This part latches a pressure cooker's lid and lets a float lock the latch. In mm from the float's axis (x toward the grip) and its own sliding plane (z), it runs in a handle channel 14.5 wide and 1.9 high. It enters from below, 7 forward of rest, between bosses 5.7 apart, x 6.3 to 17.8. At rest the 7 mm float may rise from z −1.5 to 4; moved over 0.6, the bar must hold it down, yet clear its 3 mm indicator peg. A thumb slider's hooks, 7 long and 6.2 across, grip it at x 37 and pull it 6 mm against a 7 mm coil spring of 4 to 7 N, seated at x 59.5 (behind the seat a slot 4.1 wide runs on to x 68), z −24. Through a skirt window at x 30 (y −7.4 to 2.4, z −32 to −26.4) it must block the pot's steel lugs, which reach out to x 28. Steam; 300,000 a year.

The latch must stop steel lugs, so it is steel too: 1.5 mm stainless 304, cut and bent in a progressive die, then tumbled.

An 8.2 mm hole gives the 7 mm float 0.6 mm of play, so the float rises only with the bar home. From the hole a slot 4 mm wide runs forward: the indicator's 3 mm peg passes along it, but the float's top cannot follow. Behind the hole the bar narrows to a 5 mm neck, which slips up between the bosses at fitting.

At x 45 a leg turns down outside the lid, and a foot returns through the skirt. Its nose, 9 mm wide, rests at x 23, 5 mm inside the lugs' edge; a 6 mm pull clears them by 1 mm.

A peg 3.6 mm wide and 14.2 mm long is lanced from the leg. It runs right through the 13 mm long spring, so the spring cannot jump out.

The part in OpenSCAD (millimetres):

```openscad
// Lock bar.

$fn = 96;
eps = 0.01;

RIM_Z = 111;
LID_LUG_R = 118;
UNDER_RIM = [106.3, RIM_Z + 0.3];  // heights of the foot's underside and the nose's tip; the nose meets the pot's lugs
FLOAT_X = 95;
SLIDER_X = 132;
PULL = 6;
BAR_T = 1.5;
BAR_W = 14;
BAR_Z = 138;
BAR_FRONT = 84.5;
BAR_NECK = [107.5, 120.5];
NECK_W = 5;
LEG_X = 140;  // the leg's foot reaches through the skirt; its nose stands as far in as the lid's lugs
NOSE_W = 9;
SPRING_Z = 114;
TAIL_W = 3.6;
TAIL_L = 14.2;
LOCK_HOLE = 8.2;
LOCK_SLOT = 4;
HOOK_T = 0.9;
HOOK_W = 7;
SLIDER_HOOK = 2.2;
BAR_WINDOW = [HOOK_W + 0.2, 2 * (SLIDER_HOOK + HOOK_T) + 0.1];
TAIL_ROOT = SPRING_Z - 1.5 * BAR_T;
TAIL_FLAT = TAIL_L + 1.17 * BAR_T;

t = BAR_T;
half = BAR_W / 2;
face = LEG_X - FLOAT_X;
nose = LID_LUG_R - FLOAT_X;
foot = UNDER_RIM[0] - BAR_Z;
tip = UNDER_RIM[1] - BAR_Z;
root = TAIL_ROOT - BAR_Z;
tail = SPRING_Z - BAR_Z;

// A whole outline from its corners on the +y side.
function mirrored(side) = concat(
    side,
    [for (i = [len(side) - 1 : -1 : 0]) [side[i][0], -side[i][1], side[i][2]]]
);

// The point of a corner, without its radius.
function point(c) = [c[0], c[1]];

// A square corner c between its neighbours, rounded if it has a radius.
function corner(before, c, after) =
    let (
        p = point(c),
        r = len(c) > 2 ? c[2] : 0,
        u = (point(before) - p) / norm(point(before) - p),
        v = (point(after) - p) / norm(point(after) - p)
    )
    r == 0 ? [p] : [
        for (i = [0 : $fn / 4])
            let (a = i * 360 / $fn)
            p + r * (1 - sin(a)) * u + r * (1 - cos(a)) * v
    ];

// A shape through corners [u, v] or [u, v, fillet radius].
module outline(corners) {
    n = len(corners);
    polygon([
        for (i = [0 : n - 1])
            each corner(corners[(i + n - 1) % n], corners[i], corners[(i + 1) % n])
    ]);
}

module rounded_square(size, r) {
    offset(r = r) offset(delta = -r) square(size, center = true);
}

// Extrudes a side view in x and z to both sides of the middle.
module upright(width) {
    rotate([90, 0, 0]) linear_extrude(width, center = true) children();
}

// The lock bar in the flat, about the float's axis; end: the corners at its rear, from -y to +y.
function bar_outline(end) =
    let (
        front = BAR_FRONT - FLOAT_X,
        a = BAR_NECK[0] - FLOAT_X,
        b = BAR_NECK[1] - FLOAT_X
    )
    concat(end, mirrored([
        [b, half, 1], [b, NECK_W / 2, 1], [a, NECK_W / 2, 1], [a, half, 1], [front, half, 3]
    ]));

module bar() {
    linear_extrude(t) difference() {
        outline(bar_outline([[face - t, -half], [face - t, half]]));
        circle(d = LOCK_HOLE);  // frees the float only with the nose right in
        hull() for (x = [-PULL, 0]) translate([x, 0]) circle(d = LOCK_SLOT);  // for the indicator's peg
        translate([SLIDER_X - FLOAT_X, 0]) rounded_square(BAR_WINDOW, 0.3);
    }
}

module leg() {
    inside = [
        [face - 2, 0], [face, 0, t], [face, foot + t, t], [nose + t, foot + t, t], [nose + t, tip]
    ];
    outside = [
        [nose, tip], [nose, foot, 2 * t], [face + t, foot, 2 * t], [face + t, t, 2 * t], [face - 2, t]
    ];
    upright(BAR_W) outline(concat(inside, outside));
}

// narrows the foot
module notch() {
    length = face - 3 * t - (nose - 2);
    translate([nose - 2 + length / 2, NOSE_W, foot - eps])
        linear_extrude(tip - foot + 2 * eps)
            rounded_square([length, BAR_W], 1);
}

// the spring's peg is lanced from the leg
module lance() {
    translate([face - 1, -(TAIL_W + 0.04) / 2, root])
        cube([t + 2, TAIL_W + 0.04, TAIL_FLAT]);
}

module peg() {
    upright(TAIL_W) outline([
        [face, root - 1],
        [face + t, root - 1],
        [face + t, tail - t / 2, t],
        [face + t + TAIL_L, tail - t / 2],
        [face + t + TAIL_L, tail + t / 2],
        [face, tail + t / 2, 2 * t]
    ]);
}

union() {
    difference() {
        union() {
            bar();
            leg();
        }
        notch();
        lance();
    }
    peg();
}
```
